At the end of a robot's forearm, a servo turns the gripper about an axis parallel to the forearm tube, and this piece hangs that servo from the tube; 60 a year, indoors. Taking the servo's output axis and horn face as datum, the case runs from −10 to 30 mm along, ±10 mm across and down to −44 mm, with its ears' undersides at −17.5 mm and 3.1 mm eyelets at −14 and 34 mm, ±5 mm across. The tube's hub has a 22 mm face at −49 mm, centred 47 mm along, with an 8 mm pilot 1.5 mm high and four M3 threads on a 16 mm circle, at 45 degrees to the case. Gripper and payload weigh 0.33 kg, and the payload sits 58 mm beyond the horn.

The servo's axis runs parallel to the tube's, 47 mm to one side, so a bent channel with a tongue joins them in one piece. I laser cut it from 2 mm 5052 and bend it twice: ears under the servo's flanges, a web beside the case, and a base behind it that runs on as the tongue.

The tongue is 20 mm wide with a round end. Its 8.2 mm hole takes the hub's pilot, and four 3.4 mm holes take screws from the servo's side. Their heads clear the ears by 0.5 mm, so a driver reaches them straight past the channel.

With the arm level, payload, gripper and servo bend the tongue by about 0.33 N m. Through the nearer pair of screw holes 13.2 by 2 mm of sheet remains, which gives 38 MPa, so no rib or thicker sheet is needed. The ears' 3.2 mm holes fit the eyelets closely, and the cut-out between them leaves 0.5 mm at each end of the case.

The model, in build123d:

```python
"""Wrist cradle."""

from functools import cache
from math import cos, radians, sin
from build123d import *

CLOSE_M3 = 3.2
CLEAR_M3 = 3.4
CLINCH_HOLE = 4.2
SHEET, BEND_R = 2, 2
BEND = SHEET + BEND_R
SERVO_X = (-10, 30)
SERVO_W = 20
SERVO_EAR_Z = (-17.5, -15)
SERVO_HOLES = [(x, y) for x in (-14, 34) for y in (-5, 5)]
HORN_PCD = 16
CRADLE_X, CRADLE_WEB, CRADLE_BASE, CRADLE_GAP = (-18, 38), 15, -49, 0.5
CRADLE_HOLES = [(x, z) for x in (0, 20) for z in (-28, -37)]
WRIST_DROP = 47
PILOT_D = 8
X, Y, Z = Vector(1, 0, 0), Vector(0, 1, 0), Vector(0, 0, 1)
BOTTOM = (Align.CENTER, Align.CENTER, Align.MIN)


def polar(r, angle):
    return r * cos(radians(angle)), r * sin(radians(angle))


HUB_HOLES = [polar(HORN_PCD / 2, a) for a in (45, 135, 225, 315)]


def plane(origin, z=Z, x=None):
    return Plane(origin=origin, z_dir=z, x_dir=x)


def block(xs, ys, zs, mode=Mode.ADD):
    with Locations((min(xs), min(ys), min(zs))):
        Box(*(max(v) - min(v) for v in (xs, ys, zs)), align=Align.MIN, mode=mode)


def boss(points, d, height, along=Z, mode=Mode.ADD):
    with Locations(*(plane(p, along).location for p in points)):
        Cylinder(d / 2, height, align=BOTTOM, mode=mode)


def holes(points, d, depth, along=Z):
    boss(points, d, depth, along, Mode.SUBTRACT)


def folded(on, points):
    """The section of a bent sheet; its outer face runs counter-clockwise through the points."""
    points = [Vector(p) for p in points]
    inward = [Z.cross(b - a).normalized() for a, b in zip(points, points[1:])]
    inner = [p + (a + b) * (SHEET / (1 + a.dot(b))) for p, a, b in zip(points, inward[:1] + inward, inward + inward[-1:])]
    with BuildSketch(on) as section:
        Polygon(*points, *inner[::-1], align=None)
        for bends, radius in ((inner, BEND_R), (points, BEND)):
            fillet([section.vertices().sort_by_distance(p)[0] for p in bends[1:-1]], radius)
    return section.sketch


def cradle(at_wrist):
    """A channel round the servo: two ears for its flanges, a web along its side, a base under it."""
    ear, tip = SERVO_EAR_Z[0], -SERVO_W / 2
    with BuildPart() as channel:
        extrude(folded(Plane.YZ.offset(CRADLE_X[0]), [(tip, CRADLE_BASE), (CRADLE_WEB, CRADLE_BASE), (CRADLE_WEB, ear), (tip, ear)]), CRADLE_X[1] - CRADLE_X[0], dir=X)
        block((SERVO_X[0] - CRADLE_GAP, SERVO_X[1] + CRADLE_GAP), (tip, CRADLE_WEB), (ear - BEND - 1, ear), Mode.SUBTRACT)
        holes([(x, y, ear) for x, y in SERVO_HOLES], CLOSE_M3, SHEET, -Z)
        if at_wrist:
            with BuildSketch(Plane.XY.offset(CRADLE_BASE)):
                SlotCenterPoint((CRADLE_X[1], 0), (WRIST_DROP + 2, 0), SERVO_W)
            extrude(amount=SHEET)
            holes([(WRIST_DROP, 0, CRADLE_BASE)], PILOT_D + 0.2, SHEET)
            holes([(WRIST_DROP + x, y, CRADLE_BASE) for x, y in HUB_HOLES], CLEAR_M3, SHEET)
        else:
            holes([(0, 0, CRADLE_BASE)], CLINCH_HOLE, SHEET)
            holes([(x, CRADLE_WEB, z) for x, z in CRADLE_HOLES], CLINCH_HOLE, SHEET, -Y)
    return channel.part


@cache
def make_wrist_cradle():
    return cradle(True)


result = make_wrist_cradle()
```
